- A pointer on the shoulder of a welding robot. It shows a fitter which way the lower arm points at its zero: level and forwards.
- It sits on the flat, painted side of an iron casting. Datum: the shoulder axis, x forwards, z up.
- Two M4 threads, 10 mm deep, at (84, −96) and (84, −112).
- Free area: outside radius 112, where a reducer is seated. In front the face ends at a sloping, rounded edge, at about x = 103 level with the threads; nothing stands beyond it.
- The arm's stop lug sweeps past 8 mm above the face. Pointer and screw heads must stay under it.
- Weld spatter, grinding dust and wiping with rags; no load.
- 400 a year.

The mark has to be readable, flat and hard to damage. Paint or a sticker would go with the first spatter, so I cut it from 2 mm S235 by laser, tumble off the burrs and zinc-plate it, which also sets it off from the painted casting.

Height decides the thickness. 2 mm of sheet and a 4 mm M4 head make 6 mm, which leaves 2 mm under the passing lug.

The outline is a block 30 mm high with a 90° point aimed forwards, 29 mm long in all. Its nearest corner lies 118 mm from the shoulder axis, clear of the reducer's seat, and the tip reaches about 2 mm past the casting's front edge. Two 4.5 mm holes, 16 mm apart, keep it from turning. They have 7 mm from centre to the nearest edges, so the heads lie fully on the plate. Corners are rounded to 2 mm and the tip to 1 mm, for the hands that wipe it.

The model, in build123d:

```python
"""Zero mark, drawn lying flat: x forwards, y up the robot, z out from the casting's face. The shoulder axis is at x = 210, y = 500."""

import math
from dataclasses import dataclass, replace
from build123d import *

UP, DOWN, FRONT, BACK, LEFT, RIGHT = (Vector(v) for v in ((0, 0, 1), (0, 0, -1), (1, 0, 0), (-1, 0, 0), (0, 1, 0), (0, -1, 0)))
STOCK = 3  # machining stock on castings
LEAD_IN = 0.5  # chamfer on seats, spigots and shaft ends
DRILL_POINT = 140
PITCH = {3: 0.5, 4: 0.7, 5: 0.8, 6: 1, 8: 1.25, 10: 1.5, 12: 1.75, 16: 2}
CLEARANCE = {3: 3.4, 4: 4.5, 5: 5.5, 6: 6.6, 8: 9, 10: 11, 12: 13.5}
CAP_HEAD = {3: (5.5, 2.5), 4: (7, 3), 5: (8.5, 4), 6: (10, 5), 8: (13, 6), 10: (16, 8), 12: (18, 10)}  # ISO 4762: across, key


def facing(way, x=0, y=0, z=0):
    """The plane through a point that looks along way."""
    return Plane(origin=(x, y, z), x_dir=LEFT if abs(way.X) > 0.9 else FRONT - way * way.X, z_dir=way)


def side(y):
    """A sketch plane for side outlines (x, z), looking to the robot's right."""
    return facing(RIGHT, y=y)


def on(plane, spots):
    return tuple(plane.from_local_coords(tuple(s[:2])) for s in spots)


def moved(place, point):
    return (place * Pos(point)).position


def turned_way(place, way):
    return moved(place, way) - place.position


def corners(points):
    """Each corner (x, y, radius) of a closed polygon as the start, middle and end of its arc."""
    for before, here, after in zip([points[-1], *points[:-1]], points, [*points[1:], points[0]]):
        p, r = Vector(here[:2]), here[2] if len(here) > 2 else 0
        a, b = (Vector(before[:2]) - p).normalized(), (Vector(after[:2]) - p).normalized()
        half = math.radians(a.get_angle(b)) / 2
        yield (p + a * (r / math.tan(half)), p + (a + b).normalized() * (r / math.sin(half) - r), p + b * (r / math.tan(half))) if r else (p, p, p)


def outline(points, plane=Plane.XY):
    """A sketch of a closed polygon whose corners (x, y, radius) may be round."""
    arcs, edges = list(corners(list(points))), []
    for (a, middle, b), (following, _, _) in zip(arcs, arcs[1:] + arcs[:1]):
        if (a - b).length > 1e-6:
            edges.append(Edge.make_three_point_arc(a, middle, b))
        if (b - following).length > 1e-6:
            edges.append(Edge.make_line(b, following))
    return plane * Face(Wire(edges))


def oblong(x0, x1, y0, y1, r=0):
    return [(x0, y0, r), (x1, y0, r), (x1, y1, r), (x0, y1, r)]


def spun(profile, plane=Plane.XY):
    """The solid of a profile (r, z, radius) about the plane's normal."""
    return plane * Solid.revolve(outline(profile, Plane.XZ), 360, Axis.Z)


def axis_at(way, x=0, y=0, z=0, spin=0):
    """The place of a round piece whose z points along way."""
    return facing(way, x, y, z).location * Rot(0, 0, spin)


def tilted(shape, angle):
    a = math.radians(angle)
    return [(x * math.cos(a) - y * math.sin(a), x * math.sin(a) + y * math.cos(a), *r) for x, y, *r in shape]


@dataclass(frozen=True)
class Cut:
    """A machined feature that opens toward way: drill, ream, tap, seat (round, flat floor), lead-in, face, pocket or notch.
    A back face looks the other way, and is cut through the bore that it surrounds."""
    kind: str
    name: str
    way: Vector
    spots: tuple  # the mouths' middles; for a face or pocket, the origin of its outline
    d: float = 0
    depth: float = 0
    through: bool = False
    cored: float = 0  # diameter that is open before the cut
    island: float = 0  # diameter that stays standing in a seat
    fit: bool = False  # an H7 seat with a lead-in
    reach: float = 0  # how far the work stands above the mouth, close by
    shape: tuple = ()
    pitch: float = 0
    point: float = DRILL_POINT
    bearings: tuple = ()  # the way each notch opens

    @property
    def lead(self):
        return self.pitch or PITCH[self.d]

    @property
    def tap_drill(self):
        return round(self.d - self.lead + 0.001, 1)

    @property
    def drilled(self):
        """Full-diameter depth of a blind tapped hole's drill."""
        return self.depth + 3 * self.lead

    def solids(self):
        planes = [facing(self.way, *s) for s in self.spots]
        if self.shape:
            return [Solid.extrude(outline(self.shape, p), self.way * -self.depth) for p in planes]
        if self.bearings:
            return [Solid.extrude(outline(tilted(oblong(-self.d / 2, 2.5 * self.d, -self.d / 2, self.d / 2, self.d / 2), a), p), self.way * -self.depth) for p, a in zip(planes, self.bearings)]
        if self.island:
            return [spun(oblong(self.island / 2, self.d / 2, -self.depth, 0), p) for p in planes]
        r, point = self.d / 2, math.tan(math.radians(90 - self.point / 2))
        mouth = [(r + LEAD_IN, 0), (r, -LEAD_IN)] if self.fit else [(r, 0)]
        if self.through or self.kind in ("seat", "back face"):
            floor = [(0, -self.depth)]
        elif self.kind == "drill":
            floor = [(0, -self.depth - r * point)]
        else:
            core, deep = (self.tap_drill / 2, self.drilled) if self.kind == "tap" else (r - 0.1, self.depth + 2)
            floor = [(core, -self.depth), (core, -deep), (0, -deep - core * point)]
        return [spun([(0, 0), *mouth, (r, -self.depth), *floor], p) for p in planes]

    def threads(self):
        return [{"male": False, "d": self.d, "pitch": self.lead, "from": s, "to": s - self.way * self.depth} for s in self.spots]


def spots_of(spots):
    return (Vector(spots),) if isinstance(spots, Vector) or isinstance(spots[0], (int, float)) else tuple(Vector(s) for s in spots)


def seat(name, way, spots, d, depth, **more):
    return Cut("seat", name, way, spots_of(spots), d, depth, **more)


def drill(name, way, spots, d, depth, through=True, **more):
    return Cut("drill", name, way, spots_of(spots), d, depth, through, **more)


def tap(name, way, spots, d, depth, **more):
    return Cut("tap", name, way, spots_of(spots), d, depth, **more)


def spot_face(name, way, spots, d, depth=STOCK + 1, **more):
    """Round flat faces through the spots."""
    return seat(name, way, [s + way * depth for s in spots_of(spots)], d, depth, **more)


@dataclass(frozen=True)
class Bolts:
    """A set of socket screws whose heads bear at seats and look along way; grip is what they clamp."""
    name: str
    d: int
    length: int
    grip: float
    way: Vector
    seats: tuple

    def within(self, place):
        """The same set in the coordinates of a piece that stands at place."""
        return self.placed(place.inverse())

    def placed(self, place):
        return replace(self, way=turned_way(place, self.way), seats=tuple(moved(place, s) for s in self.seats))

    def at(self, depth):
        return tuple(s - self.way * depth for s in self.seats)

    def clear(self, back=False, **more):
        return drill(f"{self.name} holes", -self.way if back else self.way, self.at(self.grip * back), CLEARANCE[self.d], self.grip, **more)

    def sunk(self, depth, **more):
        return spot_face(f"{self.name} counterbores", self.way, self.seats, math.ceil(CAP_HEAD[self.d][0] + 1), depth, **more)

    def notched(self, depth, bearings):
        return Cut("notch", f"{self.name} notches", self.way, self.at(-depth), 10, depth, bearings=tuple(bearings))

    def tapped(self, through=0, **more):
        depth = through or math.ceil(self.length - self.grip + 1.5 * PITCH[self.d])
        return tap(f"{self.name} threads", self.way, self.at(self.grip), self.d, depth, through=bool(through), **more)

    def holes(self, place, d=None):
        """The clearance holes (x, y, diameter) in a sheet that lies at place."""
        return [(round(s.X, 3), round(s.Y, 3), d or CLEARANCE[self.d]) for s in self.within(place).seats]


CHEEK_RIGHT = -42
MARK_THICK = 2
MARK_BOLTS = Bolts("zero mark", 4, 10, MARK_THICK, RIGHT, on(side(CHEEK_RIGHT - MARK_THICK), [(294, 404), (294, 388)]))


@dataclass(frozen=True)
class Sheet:
    """An outline that runs anticlockwise. A hole is (x, y, diameter) or an outline; tapped holes are (x, y, thread)."""
    thick: float
    shape: tuple
    holes: tuple = ()
    tapped: tuple = ()
    flanges: tuple = ()
    drilled: tuple = ()  # holes too small or too close in size for the laser

    @property
    def radius(self):
        return 1.25 * self.thick

    def edge(self, flange):
        """Where the flange's edge starts, its direction, the way out of the face, and its length."""
        a, b = Vector(self.shape[flange.edge][:2]), Vector(self.shape[(flange.edge + 1) % len(self.shape)][:2])
        along = (b - a).normalized()
        return a, along, along.cross(UP), (b - a).length

    def flange_plane(self, flange):
        """The face of the flange that its thickness grows from."""
        a, along, out, _ = self.edge(flange)
        if flange.way > 0:
            return Plane(a + out * self.radius + UP * (self.thick + self.radius), along, out)
        return Plane(a + out * (self.radius + self.thick) - UP * self.radius, along, -out)


def pierced(shape, holes, plane=Plane.XY):
    """A sketch of an outline with its holes."""
    inner = [outline(h).outer_wire() if isinstance(h[0], tuple) else Wire.make_circle(h[2] / 2, Plane((h[0], h[1], 0))) for h in holes]
    return plane * Face(outline(shape).outer_wire(), inner)


MARK_AT = axis_at(RIGHT, y=CHEEK_RIGHT)
MARK_PLATE = Sheet(MARK_THICK, [(287, 381, 2), (301, 381, 2), (316, 396, 1), (301, 411, 2), (287, 411, 2)], MARK_BOLTS.holes(MARK_AT))
sheet = MARK_PLATE

with BuildPart() as part:
    extrude(pierced(sheet.shape, [*sheet.holes, *sheet.tapped, *sheet.drilled]), sheet.thick, dir=UP)
    for flange in sheet.flanges:
        a, along, out, length = sheet.edge(flange)
        hinge = a + UP * (sheet.thick + sheet.radius if flange.way > 0 else -sheet.radius)
        revolve(outline(oblong(0, length, 0, sheet.thick), Plane(a, along, out)), Axis(hinge, along * -flange.way), 90)
        plane = sheet.flange_plane(flange)
        extrude(pierced([(0, 0), *flange.shape, (length, 0)], [*flange.holes, *flange.tapped], plane), sheet.thick, dir=plane.z_dir)

result = part.part
```
